Four of these pivots hold the levelling rods of a palletizing robot, so 800 are needed a year. Counted along the pivot from the rod's open side, each passes two ball bearings of 20 mm bore from 0 to 24 mm, a loose spacer to 30 mm and a fixed lug with a 20 H7 bore to 55 mm, and must clamp the whole stack while the rod pushes or pulls on the bearings with up to 7 kN. Before 0 there is a space 36 mm wide and 5 mm deep under a dust cap; beyond the lug, the tightest place is a recess 40 mm wide and 32 mm deep.

The pin is a short cantilever. The load acts midway between the bearings, 18 mm from the lug's face, so 7 kN bends it with 126 N·m, or about 160 MPa at 20 mm diameter. Heat-treated 42CrMo4 bar leaves a good margin. The pin is turned and blackened.

A 26 mm head, 4 mm thick, fits under the cap and presses on the inner ring only. The shank is 19.99 mm and ends 1 mm short of the lug's far face, so a washer bears on the lug and not on the pin. After a relief groove comes an M16 x 1.5 thread, which stands 21 mm out of the lug and stays inside the recess.

Only a socket reaches a nut down there, so the pin must be held from its head. An 8 mm hexagon socket is broached into it, over a pilot hole that gives the chips room. It ends well short of the highly bent section.

CAD program (build123d, mm):

```python
"""Rod pin."""

import math
from collections import namedtuple
from build123d import *

STOCK = 3
LEAD_IN = 0.5
TAP_DRILL = {3: 2.5, 4: 3.3, 5: 4.2, 6: 5, 8: 6.8, 10: 8.5, 12: 10.2, 16: 14}
LUG_T = 25
PIN_D, ROD_BEARING, ROD_SPACER_L, PIN_THREAD, PIN_THREAD_L = 20, (20, 42, 12), 6, (16, 1.5), 22  # bearing 6004
PIN_L = 2 * ROD_BEARING[2] + ROD_SPACER_L + LUG_T - 1
PIN_HEAD_T = 4
PIN_SOCKET = 8
X, Y, Z = Vector(1, 0, 0), Vector(0, 1, 0), Vector(0, 0, 1)
CUT = Mode.SUBTRACT
Holes = namedtuple("Holes", "name at out d depth thread sink cone reamed", defaults=(0, None, 0, False))
Seat = namedtuple("Seat", "name at out steps")  # steps: (diameter, depth), from the mouth in
Facing = namedtuple("Facing", "name at out size inside stock", defaults=(0, STOCK + 1))  # size: a diameter, or two sides


def polar(r, angle, about=(0, 0)):
    return about[0] + r * math.cos(math.radians(angle)), about[1] + r * math.sin(math.radians(angle))


def on(at, out):
    across = Y if abs(out.X) > 0.5 else X
    return Plane(Vector(at), x_dir=across - out * across.dot(out), z_dir=out)


def plain(name, at, out, d, depth, reamed=False):
    return Holes(name, [Vector(p) for p in at], out, d, depth, reamed=reamed)


def named(*features):
    return {f.name: f for f in features}


def outline(corners):
    """A face through corners (x, y), or (x, y, radius) where they are rounded."""
    points, ends, edges = [Vector(c[0], c[1]) for c in corners], [], []
    for k, (corner, p) in enumerate(zip(corners, points)):
        a, b = (points[k - 1] - p).normalized(), (points[(k + 1) % len(points)] - p).normalized()
        r, half = (corner[2] if len(corner) > 2 else 0), math.radians(a.get_angle(b)) / 2
        ends.append((p + a * (r / math.tan(half)), p + (a + b).normalized() * (r / math.sin(half) - r), p + b * (r / math.tan(half))) if r else (p, None, p))
    for k, (start, middle, end) in enumerate(ends):
        if middle is not None:
            edges.append(Edge.make_three_point_arc(start, middle, end))
        if (end - ends[(k + 1) % len(ends)][0]).length > 1e-6:
            edges.append(Edge.make_line(end, ends[(k + 1) % len(ends)][0]))
    face = Face(Wire(edges))
    return face if face.normal_at().Z > 0 else outline(corners[::-1])


def oblong(x0, x1, y0, y1, r=0):
    return outline([(x0, y0, r), (x1, y0, r), (x1, y1, r), (x0, y1, r)])


def centred(w, h, r=0, at=(0, 0)):
    return oblong(at[0] - w / 2, at[0] + w / 2, at[1] - h / 2, at[1] + h / 2, r)


def hexagon(across):
    return outline([polar(across / math.sqrt(3), 60 * k) for k in range(6)])


def prism(face, z0, z1, plane=Plane.XY, mode=Mode.ADD):
    extrude(plane.offset(z0).location * face, z1 - z0, dir=plane.z_dir, mode=mode)


def turned(profile, plane=Plane.XY, mode=Mode.ADD):
    """Revolves (radius, z) corners about the plane's normal."""
    revolve(plane.location * Plane.XZ.location * outline(profile), Axis(plane.origin, plane.z_dir), mode=mode)


def cutter(feature):
    """The half section that a feature takes away, (radius, height over its face)."""
    if isinstance(feature, Facing):
        return [(feature.inside / 2, 0), (feature.size / 2, 0), (feature.size / 2, feature.stock), (feature.inside / 2, feature.stock)]
    if isinstance(feature, Seat):
        steps, mouth = feature.steps, LEAD_IN
    else:
        steps = [feature.sink] if feature.sink else []
        steps += [(feature.d, feature.thread or feature.depth)]
        steps += [(TAP_DRILL[feature.d], feature.depth)] if 0 < feature.thread < feature.depth else []
        mouth = max(feature.cone - feature.d, 0) / 2
    profile, top = [(0, 0)] + ([(steps[0][0] / 2 + mouth, 0)] if mouth else []), mouth
    for d, depth in steps:
        profile, top = profile + [(d / 2, -top), (d / 2, -depth)], depth
    return profile + [(0, -top)]


def machine(features):
    for feature in features.values():
        if isinstance(feature, Holes):
            tool = Solid.revolve(Plane.XZ.location * outline(cutter(feature)), 360, Axis.Z)
            add([on(p, feature.out).location * tool for p in feature.at], mode=CUT)
        elif isinstance(feature, Facing) and isinstance(feature.size, tuple):
            prism(centred(*feature.size), 0, feature.stock, on(feature.at, feature.out), CUT)
        else:
            turned(cutter(feature), on(feature.at, feature.out), CUT)


def stepped(*steps, c=LEAD_IN):
    """One side of a half section from (diameter, z0, z1) steps, with a chamfer at each end; a negative chamfer is a bore's."""
    points = [(d / 2, z) for d, z0, z1 in steps for z in (z0, z1)]
    (r0, z0), (r1, z1) = points[0], points[-1]
    start = [(r0 - c, z0), (r0, z0 + abs(c))] if r0 else [(0, z0)]
    end = [(r1, z1 - abs(c)), (r1 - c, z1)] if r1 else [(0, z1)]
    return start + points[1:-1] + end


def half_section(outside, inside=None, c=LEAD_IN):
    return stepped(*outside, c=c) + stepped(*(inside or [(0, outside[0][1], outside[-1][2])]), c=-c)[::-1]


ROD_PIN = half_section([(26, -PIN_HEAD_T, 0), (PIN_D - 0.01, 0, PIN_L), (PIN_THREAD[0] - 2.4, PIN_L, PIN_L + 3), (PIN_THREAD[0], PIN_L + 3, PIN_L + PIN_THREAD_L)], c=1)
ROD_PIN_HOLES = named(plain("pilot of the socket", [(0, 0, -PIN_HEAD_T)], -Z, PIN_SOCKET + 0.2, PIN_SOCKET + 3))

with BuildPart() as part:
    turned(ROD_PIN)
    machine(ROD_PIN_HOLES)
    pilot = ROD_PIN_HOLES["pilot of the socket"]
    floor = pilot.depth - PIN_HEAD_T
    turned([(0, floor), (pilot.d / 2, floor), (0, floor + 0.3 * pilot.d)], mode=CUT)  # the drill's point
    prism(hexagon(PIN_SOCKET + 0.1), -PIN_HEAD_T, PIN_SOCKET - PIN_HEAD_T, mode=CUT)  # a key holds the pin while its nut is tightened

result = part.part
```
